- Job: the floor of a tall, narrow therapy trolley. It joins castors, frame and base cover. 200 a year.
- Datum: the plate's centre, x to the side, y to the back.
- Castors: four M10 × 15 stems at 45° to the axes on a 185 mm radius. They hold the underside 108 mm above the floor and take DIN 929 M10 weld nuts.
- Frame: four M6 screws from below at x ±105, y ±40.
- Cover: four M5 screws on a 145 mm radius, on the axes. It needs about 0.8 mm of play for centring. Its skirt leaves a 227 mm radius inside.
- Air: a fan above draws 64 m³/h through the floor, between x ±85. A 12 mm test finger must stay out.
- Load: 200 N sideways at the floor on one castor.
- The trolley tips easily, so mass is welcome here.

The castor case governs: 200 N × 108 mm = 21.6 N·m at one stem. I count on a 60 mm strip of plate, less the 12.5 mm nut hole. In 6 mm steel that gives 76 MPa. In 3 mm it would be about 300 MPa, past the yield of S235.

Six millimetres also puts 6.9 kg close to the floor, where it steadies the trolley. For the same reason the disc almost fills the skirt, at 223 mm radius with 4 mm to spare.

Nine slots of 120 × 8 mm between the frame's feet give 85 cm², so the air enters at about 2 m/s. Their width keeps the test finger out.

Everything is a flat outline with holes, so one laser program makes it without tooling. The cover's holes are 6.6 mm for M5, which gives the play for centring.

CAD program (build123d, mm):

```python
"""Base plate."""

import math
from build123d import *

CLEAR = {3: 3.4, 4: 4.5, 5: 5.5, 6: 6.6}  # clearance holes
BASE_PLATE_R, BASE_PLATE_T = 223, 6  # it fills the skirt, and is thick enough for a castor that hits a threshold
WELD_NUT = (12.5, 17, 8, 1.15)  # DIN 929 M10: hole, flats, height, pilot
BASE_BOSS_R = 145
AIR_SLOT, AIR_SLOT_PITCH, AIR_SLOTS = (120, 8), 16, 9
CASTOR_R = 185
CASTOR_WAYS = {-45: 60, -135: -15, 45: 80, 135: 80}  # where each stem stands, and the way it trails
POST_X = 105
FOOT_SCREW_Y = 40


def sin(degrees):
    return math.sin(math.radians(degrees))


def cos(degrees):
    return math.cos(math.radians(degrees))


def grid(across, along):
    """The four corners of a hole pattern."""
    return [(i * across / 2, j * along / 2) for i in (-1, 1) for j in (-1, 1)]


def circle(radius, angles):
    return [(radius * cos(a), radius * sin(a)) for a in angles]


BASE_BOSSES = circle(BASE_BOSS_R, (0, 90, 180, 270))
CASTORS = circle(CASTOR_R, CASTOR_WAYS)

with BuildPart() as plate:
    with BuildSketch():
        Circle(BASE_PLATE_R)
        with GridLocations(0, AIR_SLOT_PITCH, 1, AIR_SLOTS):
            SlotOverall(*AIR_SLOT, mode=Mode.SUBTRACT)
    extrude(amount=BASE_PLATE_T)
    with Locations(*CASTORS):
        Hole(WELD_NUT[0] / 2)
    with Locations(*grid(2 * POST_X, 2 * FOOT_SCREW_Y), *BASE_BOSSES):  # wide for the cover's M5, so that it can be centred
        Hole(CLEAR[6] / 2)

result = plate.part
```
